Two threaded ports, 200 a year, let a sealed buoy be flushed with clean air before anyone opens it: one holds a plug, the other a relief valve. Both fittings have a 27 mm hexagon and 14 mm of 3/4-16 UNF thread, and seal on a bonded washer 26.9 mm across and 2.5 mm thick. Each port sits in a 25 mm hole in a 3 mm stainless shell of outer radius 455 mm, lies under water, and sees 80 kPa from outside or 20 kPa from inside.

The shell is far too thin for this thread: 3 mm is not even two turns of 1.59 mm pitch. So the boss supplies the length. Its head is 8 mm thick and its spigot 10 mm, 18 mm in all. Less the washer, a fitting enters by 11.5 mm and holds on about seven turns.

The head is 40 mm across with a 1 mm chamfer, which leaves a flat 38 mm wide. That carries the whole washer and the hexagon's corners at 31 mm, and keeps the weld away from the sealing face. The spigot is 24.8 mm for the 25 mm hole and still has 2.9 mm of wall outside the thread.

I turn it from 316 bar and tap it from the spigot's end. The sealing face is cut in the second chucking, after parting off, so that it comes out clean.

The part in build123d (millimetres):

```python
"""Purge boss."""

from build123d import *

PORT_SPIGOT = 24.8
PURGE_D, PURGE_T, PURGE_L = 40, 8, 10
PURGE_THREAD = 19.05


def half_section(points):
    """The half section of a round piece, from (radius, height) corners."""
    with BuildSketch(Plane.XZ) as section:
        with BuildLine():
            Polyline(*points, close=True)
        make_face()
    return section.sketch


def port_profile(across, thick, spigot, edge):
    """Outside of a boss that is welded into the hull: from the spigot's end to the outer face."""
    r, s = across / 2, PORT_SPIGOT / 2
    return [(s - 1, -spigot), (s, 1 - spigot), (s, 0), (r, 0), (r, thick - edge), (r - edge, thick)]


PURGE_PROFILE = port_profile(PURGE_D, PURGE_T, PURGE_L, 1)

with BuildPart() as boss:
    revolve(half_section([(0, -PURGE_L), *PURGE_PROFILE, (0, PURGE_T)]), Axis.Z)
    Hole(PURGE_THREAD / 2)

result = boss.part
```
